Please design the seal that keeps spray (IPX4) out of a round gauge case where the stem leaves it.

Take distances from the case's axis. The steel wall is 1.5 mm thick with its outside at radius 48 mm, and the stem passes radially through a 25.5 mm round hole. The case's back, of the same sheet, lies 15 mm below the stem's axis and joins the wall in a corner of 3.5 mm outside radius. The stem is plain and 22 mm in diameter from 43 to 52.3 mm out. Beyond that nothing on it is wider than 22 mm. The seal goes on once the stem is through the hole, from the stem's free end, by hand. Inside, the space is free down to 42 mm. Outside, from 13 mm above the stem's axis, a steel skirt passes at radius 49.7 mm. Conditions are salt air, oil mist, vibration and -40 to 60 °C. Yearly need: 10,000.

The gap between stem and hole is 1.75 mm all round. A sleeve 21.55 mm inside and 25.95 mm outside has a 2.2 mm wall, so it is squeezed by 0.45 mm, or 20%. That is enough to seal and still goes in by hand.

It is moulded in nitrile, which stands oil; a low-temperature grade covers the cold end. The inner end tapers to 24.2 mm over 2 mm, so the nose enters the 25.5 mm hole before the squeeze begins. The full diameter reaches past the wall, where the rubber swells again and resists being pulled out.

Outside, a 27.5 mm flange overlaps the hole's edge by 1 mm and stops the sleeve. It is curved to the case's 48 mm radius so that it lies flat on the wall, except at the back, where the case's corner rounds away. At 1.5 mm thick it passes under the skirt with 0.2 mm to spare.

The model, in build123d:

```python
"""Stem seal. A flanged sleeve. Its coned nose leads it along the stem into the case's hole, behind which it swells again."""

from build123d import *

CASE_D = 96
STEM_HOLE = 25.5
BAR_D = 22
SEAL_FLANGE_D, SEAL_FLANGE_T = 27.5, 1.5
SEAL_SQUEEZE, SEAL_NOSE_D, SEAL_NOSE_L, SEAL_NOSE_Y = 0.45, 24.2, 2, -42.5


def wall_ring(d, hole, inner, outer):
    """A ring that is curved like the case wall at -y, from inner to outer over its outside; the origin is on the case's axis."""
    with BuildPart() as part:
        with BuildSketch(Plane.XZ):
            Circle(d / 2)
            if hole:
                Circle(hole / 2, mode=Mode.SUBTRACT)
        extrude(amount=CASE_D)
        Cylinder(CASE_D / 2 + outer, 2 * d, mode=Mode.INTERSECT)
        Cylinder(CASE_D / 2 + inner, 2 * d, mode=Mode.SUBTRACT)
    return part.part


inside, outside = BAR_D - SEAL_SQUEEZE, STEM_HOLE + SEAL_SQUEEZE
with BuildPart() as seal:
    with BuildSketch(Plane.ZY):
        Polygon((inside / 2, -CASE_D), (outside / 2, -CASE_D), (outside / 2, SEAL_NOSE_Y - SEAL_NOSE_L),
                (SEAL_NOSE_D / 2, SEAL_NOSE_Y), (inside / 2, SEAL_NOSE_Y), align=None)
    revolve(axis=Axis.Y)
    Cylinder(CASE_D / 2, SEAL_FLANGE_D, mode=Mode.INTERSECT)
    add(wall_ring(SEAL_FLANGE_D, inside, 0, SEAL_FLANGE_T))

result = seal.part
```
